A motorised drawer is moved by a lead screw under its bin. This part links the screw's nut to the bin, without forcing the screw to follow the bin's small errors.

Datum: screw axis at the nut's middle.
- Nut: 34 across, 20 along the screw, 14 high; screw 8 mm, with a lead of 20.
- Bin floor: underside 17 above the axis, with M4 screws from inside the bin at 15 to either side.
- The nut must be free to shift sideways and 1 mm upward. Play along the screw: under 0.5 mm.
- Thrust 50 N either way; torque 0.22 N m.
- With the drawer fully open, a bearing block stands 21 ahead of the nut's middle. The shelf is 26 below the axis.
- 600 a year.

The nut has to push but not be gripped, so I make a fork that drops over it. It is a 44 × 32 × 22 block of 6061. A slot 20.1 wide takes the nut with 0.1 play along the screw and is open at both sides, so the nut can drift across. Its roof is 1 mm above the nut. The nut's corner bears there against the torque, with 0.22/0.017 = 13 N. Until a corner bears, though, the nut can turn 3.4° either way, and on the 20 mm lead that lets the bin move another 20 × 6.8/360 = 0.38 mm. Together the play along the screw is 0.48 mm, under the limit of 0.5; a slot of 20.3 would give 0.68. So 20.1 is the most the slot may measure, and its tolerance of 0.04 lies all below that. So close a slot lets the nut twist only 0.1/34 rad = 0.17° in plan, and the clearance of the M4 screws could set the fork further askew than that. They are therefore tightened with the fork already on the nut, which lines it up.

The legs are 5.95 thick. A 12 mm slot through them clears the screw by 2 a side. The thrust acts 8 below the roof and bends them with only about 2 MPa.

Above the fork 9 mm of metal remains for the two M4 threads. Fork, slot and threads are all milled from one face, and a second cut sets the height. At full opening the block stays 5 from the bearing.

The model, in FreeCAD:

```python
"""Nut saddle, as mounted. The origin lies on the fork's open underside, 5 below the screw's axis, and z runs up to the bin.

ROD_Z and BIN_Z are heights above the lower edge of the drawer's front.
"""

import FreeCAD as App
import Part
from FreeCAD import Vector

UP = Vector(0, 0, 1)


def two(x, y=0, z=0):
    return [Vector(-x, y, z), Vector(x, y, z)]


ROD_D = 8
ROD_Z = 40
NUT = (34, 20, 14)
NUT_FLOAT = 1
BIN_Z = 57
SADDLE, SADDLE_HOLES, SADDLE_PLAY = (44, 32, 22), two(15), 0.1  # at most: the nut's turn under the roof adds 0.38 to the play


def drill(shape, d, points, way=UP, reach=1200):
    """Through holes along way, reach to either side of each point."""
    return shape.cut([Part.makeCylinder(d / 2, 2 * reach, p - way * reach, way) for p in points])


def block(xs, ys, zs):
    return Part.makeBox(*(abs(b - a) for a, b in (xs, ys, zs)), Vector(min(xs), min(ys), min(zs)))


FORK_DEPTH = ROD_Z + NUT[2] / 2 + NUT_FLOAT - (BIN_Z - SADDLE[2])
ROD_SLOT, ROD_SLOT_DEPTH = ROD_D + 4, FORK_DEPTH - 2


def make_nut_saddle():
    length, width, height = SADDLE
    saddle = block((-length / 2, length / 2), (-width / 2, width / 2), (0, height))
    saddle = saddle.makeFillet(3, [e for e in saddle.Edges if e.BoundBox.ZLength > height / 2])
    reach = (NUT[1] + SADDLE_PLAY) / 2
    saddle = saddle.cut(block((-30, 30), (-reach, reach), (0, FORK_DEPTH)))  # takes the nut's thrust and torque, and lets it float across
    saddle = saddle.cut(block((-ROD_SLOT / 2, ROD_SLOT / 2), (-30, 30), (0, ROD_SLOT_DEPTH)))
    saddle = drill(saddle, 4, SADDLE_HOLES)
    return saddle.removeSplitter()


result = make_nut_saddle()
Part.show(result)
```
